This is a cross rib in the floor frame of a warehouse lifting robot. Heights are from the floor plate's upper face, and sideways positions from the robot's centre line.
- It stiffens the 7.94 mm floor plate beside a lift screw. Up to 4.3 kN of that screw's thrust pulls down on the rib at the centre line, and the rib must pass it to the two side walls.
- The side walls' inner faces are 281.0 mm either side of the centre line.
- The floor plate has two slots for the rib, each 40.4 mm along it and 6.75 across, centred 80 mm either side.
- Nothing may stand out below the plate.
- A belt pulley turns above the rib, 235 mm to one side, with its underside 52 mm up.
- The frame is painted and used indoors; 300 ribs a year.

The rib is a beam between two walls with a load in the middle, so height matters most, and the pulley limits that. I make it 47 mm high, which leaves 5 mm under the pulley.

It is cut from 6.35 mm S355 plate, which enters the 6.75 mm slots with 0.4 mm of play. Taken alone and simply supported, it sees 4,300 × 562 / 4 = 604 N m. Its section modulus is 6.35 × 47² / 6 = 2,340 mm³, so the stress is 258 MPa against a yield of 355. The floor plate welded along its lower edge helps further.

Laser cutting gives the whole outline in one step, including two 40 mm tabs that locate the rib for welding without a fixture. The tabs reach 6 mm into the 7.94 mm plate, so they end short of its underside. The length of 561.9 mm fills the space between the walls, and the ends are welded there.

CAD program (build123d, mm):

```python
"""Floor rib."""

from build123d import *

T_WALL = 6.35
T_PAD = 9.53
T_BAR = 19.05
FLOOR = 33
ROCKER_OUT, THRUST_T, END_PLAY = 320, 3.7, 0.8  # the arm that carries the drive wheel outside each side wall: its outer face, thrust collar and end play; the wall's place follows from them
ROCKER_GAP = THRUST_T + END_PLAY / 2
WALL_OUT = ROCKER_OUT - T_BAR - ROCKER_GAP - T_PAD
WALL_IN = WALL_OUT - T_WALL
RIB_TOP = 80
TAB = 40
TAB_DEEP = 6
CROSS_TABS = (-80, 80)


def wall_blank(half, top, tabs):
    """An upright wall lying flat: x along it, y the height above the ground; the floor plate's upper face is at y = FLOOR."""
    with BuildSketch() as blank:
        with Locations((0, (FLOOR + top) / 2)):
            Rectangle(2 * half, top - FLOOR)
        with Locations(*[(x, FLOOR) for x in tabs]):
            Rectangle(TAB, 2 * TAB_DEEP)
    return blank.sketch


with BuildPart() as rib:
    extrude(wall_blank(WALL_IN, RIB_TOP, CROSS_TABS), T_WALL)

result = rib.part
```
